The floor of a drone's equipment bay is 3 mm laminate, and its edge overhangs the last clamp on a side arm by 25 mm. We need a piece that steadies this edge on the arm. The arm is a 25 mm tube (+-0.1) running square to the edge, with its axis 18 mm below the floor's underside. The floor has two 3.4 mm holes, 11 mm in from the edge and 17 mm either side of the arm's axis. The piece is slipped along the tube before the arm goes into its clamps. It sees vibration and handling but carries no planned flight load. We use 60 a year, outdoors in dry weather.

The job is light, and the shape joins a ring to a flat pad, so I print it in PA12 and need no tooling.

- **Ring:** the bore is 25.3 mm, which slides over the largest tube with 0.2 mm to spare. The ring is 8 mm wide with a wall of 3.35 mm.
- **Pad:** 16 x 44 mm and 8 mm deep, with its top 18 mm above the tube's axis so that it meets the floor. Its outer end is flush with the floor's edge, and it reaches inward past the ring to the two holes.
- **Fixing:** two 2.3 mm pilot holes go right through the pad for 2.9 mm tapping screws. A 9.5 mm screw passes the 3 mm floor and reaches 6.5 mm into the pad. Its point takes up about 2.5 mm of that, so some 4 mm of full thread bites, which is enough where no flight load pulls on it. The screws also stop the clip from turning or sliding on the tube.

The part in FreeCAD (millimetres):

```python
"""Arm clip. Steadies the edge of the floor on a side arm.

The origin lies on the arm's axis, 4 mm in from the floor's edge; x points outward along the arm and z up to the floor.
"""

import FreeCAD as App
import Part
from FreeCAD import Vector

PILOT = 2.3  # for 2.9 mm tapping screws in PA12
SOCKET_PLAY = 0.3  # tubes in printed sockets
CLAMP_H = 18
TUBE_D = 25
CLIP_T = 8
CLIP_SCREW = (-7, 17)

X = Vector(1, 0, 0)

ring = Part.makeCylinder(TUBE_D / 2 + 3.5, CLIP_T, Vector(-CLIP_T / 2, 0, 0), X)

plate = Part.makeBox(16, 44, 8, Vector(CLIP_T / 2 - 16, -22, CLAMP_H - 8))
corners = [e for e in plate.Edges if e.BoundBox.ZLength > 7]
plate = plate.makeFillet(2, corners)

clip = ring.fuse(plate).removeSplitter()
clip = clip.cut(Part.makeCylinder((TUBE_D + SOCKET_PLAY) / 2, 40, Vector(-20, 0, 0), X))
for s in (-1, 1):
    hole = Part.makeCylinder(PILOT / 2, 9, Vector(CLIP_SCREW[0], s * CLIP_SCREW[1], CLAMP_H - 9))
    clip = clip.cut(hole)

result = clip.removeSplitter()
Part.show(result)
```
